- Floor of an enclosed linear stage: carries two guide rails and bolts to a host frame.
- Datum: centreline x 0, underside z 0. Body length 630 mm.
- Rails: 15 wide, undersides at z 20, centres x ±55, ten M4 screws each at 60 pitch, centred. The right rail needs a straight side reference; the left must stay free sideways by 0.3.
- End plates: M8 screws at x ±67.5, z 8.5; 5 mm dowels, 9 deep, at x ±76.5, z 8.5.
- Side covers slide in lengthwise. Toe: z 21.3 to 23.8, from x 81.3 outwards; barb on it to z 25.3, x 81.3 to 83.9; cover wall from x 87.5 out.
- Host nuts: slot 8 (mouth 8.2, room 16.5, 9 deep), at x ±30 below and z 10.5 in each side.
- Load: 1.02 kN down on the rails; 6.1 kN lengthwise from an end plate in a crash.
- 400 a year, dusty workshops.

Nearly everything here runs the full length: nut slots, cover hooks, rail seats. So the base is a 6063 extrusion, sawn to 630 mm, and 400 a year use some 250 m of it.

An extruded face is not straight enough for rails. The pads carry 0.5 mm of stock, and both seats are milled to z 20 in one set-up with the ends. The same cut leaves a 3 mm high shoulder at x 62.5 for the right rail; on the left it stands 0.3 mm further out.

The M4 rail threads pass through 9.5 mm of metal into a hollow under each pad, so they need no blind tapping. Two 6.8 mm cores run through the section and are tapped M8 for 20 mm at each end.

The hook's lip comes down to z 24.1 behind the cover's barb, with 0.3 mm of play to slide. Between the ribs the floor is 4 mm thick.

CAD program (CadQuery, mm):

```python
"""Base."""

import cadquery as cq

TAP_DRILL = {3: 2.5, 4: 3.3, 5: 4.2, 6: 5.0, 8: 6.8}
LEAD_IN = 0.5
DOWEL_D = 5
DOWEL_HOLE = 9
STROKE = 370
TABLE_L, END_GAP = 244, 8  # the moving table stops this far short of each end of the base
BODY_W = 180
BODY_L = STROKE + TABLE_L + 2 * END_GAP
AXIS_Z = 48
SIDE = BODY_W / 2
SEAM_Z = 21
LINE_DEPTH = 0.6
LOW_SLOT_Z = 10.5
SLOT_MOUTH = 8.2
SLOT_ROOM, SLOT_LIP, SLOT_DEPTH = 16.5, 2.5, 9  # slot 8 of the 30 series, for M6 drop-in hammer nuts, whose necks centre them in the mouth
FOOT_SLOT_X, FOOT_SLOT_LIP = 30, 3  # the same slot
FLOOR_T, RIB_X, RIB_Z, DECK_Z, WALL, COVER_WALL = 4, 19, 13, 15, 3, 2.5
PAD_X, PAD_STOCK, KERB_H = (45, 65.5), 0.5, 3
VOID_X, VOID_Z = (41, 61), (3, 10.5)
TOE_T, BARB_H, TOE_PLAY = 2.5, 1.5, 0.3  # a cover's toe slides in lengthwise, with its barb behind the lip of the base's hook
TOE_Z = SEAM_Z + TOE_PLAY
HOOK_X = (SIDE - SLOT_DEPTH, SIDE - COVER_WALL - TOE_PLAY - WALL, SIDE - COVER_WALL - TOE_PLAY)
HOOK_Z = [TOE_Z + TOE_T + TOE_PLAY + rise for rise in (0, BARB_H, BARB_H + TOE_T)]
LOW_PORT = (67.5, 8.5)
PORT_THREAD = 20
BASE_DOWEL = (76.5, 8.5)
RAIL_X = 55
RAIL_W = 15
RAIL_PITCH = 60
RAIL_END = 20
RAIL_HOLES = (BODY_L - 4 * RAIL_END) // RAIL_PITCH + 1
RAIL_YS = [(k - (RAIL_HOLES - 1) / 2) * RAIL_PITCH for k in range(RAIL_HOLES)]
GUIDE_H = 28
RAIL_Z = AXIS_Z - GUIDE_H
FREE_RAIL_PLAY = 0.3  # the second rail is aligned by the saddle, not by its kerb


def both_sides(x, z):
    return [(x, z), (-x, z)]


def facing_back(y):
    """The plane at y that looks along -y; its second axis is up."""
    return cq.Plane(origin=(0, y, 0), xDir=(1, 0, 0), normal=(0, -1, 0))


def facing_ahead(y):
    """The plane at y that looks along +y; its second axis is up."""
    return cq.Plane(origin=(0, y, 0), xDir=(-1, 0, 0), normal=(0, 1, 0))


def outline(corners):
    """A sketch from (x, y) or (x, y, radius) corners."""
    points = [c[:2] for c in corners]
    sketch = cq.Sketch().polygon(points + points[:1])
    for radius in sorted({c[2] for c in corners if len(c) > 2}):
        spots = [cq.Vector(*c[:2]) for c in corners if c[2:] == (radius,)]
        sketch = (
            sketch.reset()
            .vertices()
            .filter(lambda v: any((v.Center() - s).Length < 1e-6 for s in spots))
            .fillet(radius)
        )
    return sketch.reset()


def side_slot(z):
    """The corners of a T-slot in the right side, going up."""
    mouth, room, lip, floor = SLOT_MOUTH / 2, SLOT_ROOM / 2, SIDE - SLOT_LIP, SIDE - SLOT_DEPTH
    low = [(SIDE, -mouth, 0.5), (lip, -mouth, 0.5), (lip, -room, 0.5), (floor, -room, 0.5)]
    return [(x, z + dz, r) for x, dz, r in low] + [(x, z - dz, r) for x, dz, r in reversed(low)]


def base_section():
    """The outline of the base as it is extruded, with stock on the rail seats."""
    mouth, room = SLOT_MOUTH / 2, SLOT_ROOM / 2
    slot = [(-mouth, 0), (-mouth, FOOT_SLOT_LIP), (-room, FOOT_SLOT_LIP), (-room, SLOT_DEPTH)]
    kerb, web = RAIL_X + RAIL_W / 2 - PAD_STOCK, SIDE - SLOT_DEPTH - WALL
    half = [*[(FOOT_SLOT_X + dx, z, 0.5) for dx, z in slot], *[(FOOT_SLOT_X - dx, z, 0.5) for dx, z in reversed(slot)],
            (SIDE, 0, 1.5), *side_slot(LOW_SLOT_Z), (SIDE, SEAM_Z, LINE_DEPTH),
            (HOOK_X[0], SEAM_Z, 0.5), (HOOK_X[0], HOOK_Z[1], 0.5), (HOOK_X[1], HOOK_Z[1], 0.5), (HOOK_X[1], HOOK_Z[0], 0.5),
            (HOOK_X[2], HOOK_Z[0], 0.5), (HOOK_X[2], HOOK_Z[2], 1), (web, HOOK_Z[2], 1),
            (web, DECK_Z, 2), (PAD_X[1], DECK_Z, 2), (PAD_X[1], RAIL_Z + KERB_H, 0.5), (kerb, RAIL_Z + KERB_H),
            (kerb, RAIL_Z + PAD_STOCK), (PAD_X[0], RAIL_Z + PAD_STOCK, 0.5), (PAD_X[0], RIB_Z, 2), (RIB_X, RIB_Z, 2), (RIB_X, FLOOR_T, 2)]
    return outline(half + [(-c[0], *c[1:]) for c in reversed(half)])


voids = (
    cq.Workplane("XZ")
    .pushPoints(both_sides(sum(VOID_X) / 2, sum(VOID_Z) / 2))
    .rect(VOID_X[1] - VOID_X[0], VOID_Z[1] - VOID_Z[0])
    .extrude(BODY_L / 2, both=True)
    .edges("|Y")
    .fillet(2)
)
ports = (
    cq.Workplane("XZ")
    .pushPoints(both_sides(*LOW_PORT))
    .circle(TAP_DRILL[8] / 2)
    .extrude(BODY_L / 2, both=True)
)
base = (
    cq.Workplane("XZ")
    .placeSketch(base_section())
    .extrude(BODY_L / 2, both=True)
    .cut(voids)
    .cut(ports)
)

for side, play in ((1, 0), (-1, FREE_RAIL_PLAY)):
    width = RAIL_X + RAIL_W / 2 + play - PAD_X[0]
    base = base.cut(
        cq.Workplane("XY", origin=(side * (PAD_X[0] + width / 2), 0, RAIL_Z))
        .box(width, BODY_L, KERB_H, centered=(True, True, False))
    )

base = base.cut(
    cq.Workplane("XY", origin=(0, 0, RAIL_Z))
    .pushPoints([(side * RAIL_X, y) for side in (1, -1) for y in RAIL_YS])
    .circle(4 / 2)
    .extrude(-(RAIL_Z - VOID_Z[1]))
)

for end in (facing_back(-BODY_L / 2), facing_ahead(BODY_L / 2)):
    base = (
        base.copyWorkplane(cq.Workplane(end))
        .pushPoints(both_sides(*LOW_PORT))
        .hole(8, PORT_THREAD)
    )
    base = (
        base.copyWorkplane(cq.Workplane(end))
        .pushPoints(both_sides(*BASE_DOWEL))
        .cskHole(DOWEL_D, DOWEL_D + 2 * LEAD_IN, 90, DOWEL_HOLE)
    )

result = base
```
